Behind the back of a small prosthetic hand lies a block that guides the tendons, and beside it the screws that set them. This part shuts that chamber and keeps the block in place. Sizes are from the wrist's centre, along the hand.

- The hand is 48 mm wide, and its back is 17 mm behind the centre. The opening runs right across, from 18.7 to 46 mm below the wrist, and cuts the sides down to 2.7 mm in front of the centre.
- The chamber is 43.2 mm wide inside.
- The block's back face and two bosses with M3 threads lie 14.6 mm behind the centre; the threads are at ±17 mm across, 24 mm below the wrist.
- A key on the block, 33.4 x 11.4 mm and 2.2 mm high, is centred 36.5 mm below the wrist.
- It comes off whenever a tendon is reset, and nothing may catch on clothes.
- Yearly need: 20.

The opening cuts the back and both sides, so the cover is a saddle: a plate with two cheeks. It continues the hand's outline and 1 mm edge rounding, with a gap of 0.3 mm at the seams.

Back and cheeks are 2.4 mm thick. That brings the plate flat onto the block and bosses, and the cheeks in line with the chamber's walls. An opening of 34 x 12 mm takes the block's key with 0.3 mm all round. The block so can't wander along or across the hand, and the plate keeps it from backing out.

Two countersunk M3 screws sit flush, so nothing catches, and they are all that has to be undone to reach the tendons.

It is printed in ABS, lying on its back with the cheeks up. The visible face is then flat on the bed and the inside needs no support.

CAD program (OpenSCAD, mm):

```openscad
// Hand cover. The origin is the wrist's centre: x, or a, runs toward the back of the hand, y across it, and z, or b, up toward the wrist.

$fn = 96;
eps = 0.01;

SEAM = 0.3;  // round the covers
HAND_W = 48;
HAND_EDGE = 1;
HAND_BACK = 17;
SADDLE_A = -2.7;
SADDLE_TOP = -18.7;
SADDLE_BOTTOM = -46;
SADDLE_T = 2.4;
WINDOW_W = 34;
WINDOW_L = 12;
WINDOW_B = -36.5;
WINDOW_R = 2;
SADDLE_SCREWS = [for (side = [-1, 1]) [side * 17, -24]];  // y, b
SCREW_R = 1.7;
SCREW_HEAD_R = 3.36;

inside = HAND_BACK - SADDLE_T;

// The hand's outline across the cover, rounded at the back.
module hand_outline() {
    front = SADDLE_A + SEAM;
    hull() {
        translate([front, -HAND_W / 2])
            square([HAND_EDGE, HAND_W]);
        for (side = [-1, 1])
            translate([HAND_BACK - HAND_EDGE, side * (HAND_W / 2 - HAND_EDGE)])
                circle(HAND_EDGE);
    }
}

module shell() {
    width = HAND_W - 2 * SADDLE_T;
    translate([0, 0, SADDLE_BOTTOM + SEAM])
        linear_extrude(SADDLE_TOP - SADDLE_BOTTOM - 2 * SEAM)
            difference() {
                hand_outline();
                translate([SADDLE_A, -width / 2])
                    square([inside - SADDLE_A, width]);
            }
}

module window() {
    translate([inside - eps, 0, WINDOW_B])
        rotate([90, 0, 90])
            linear_extrude(SADDLE_T + 2 * eps)
                offset(r = WINDOW_R)
                    square([WINDOW_W - 2 * WINDOW_R, WINDOW_L - 2 * WINDOW_R], center = true);
}

// A countersunk hole down from z = 0, with a 90 degree head.
module screw_hole() {
    head = SCREW_HEAD_R - SCREW_R;
    translate([0, 0, -SADDLE_T - 1])
        cylinder(r = SCREW_R, h = SADDLE_T + 1 + eps);
    translate([0, 0, -head])
        cylinder(r1 = SCREW_R, r2 = SCREW_HEAD_R + eps, h = head + eps);
}

difference() {
    shell();
    window();
    for (p = SADDLE_SCREWS)
        translate([HAND_BACK, p[0], p[1]])
            rotate([0, 90, 0])
                screw_hole();
}
```
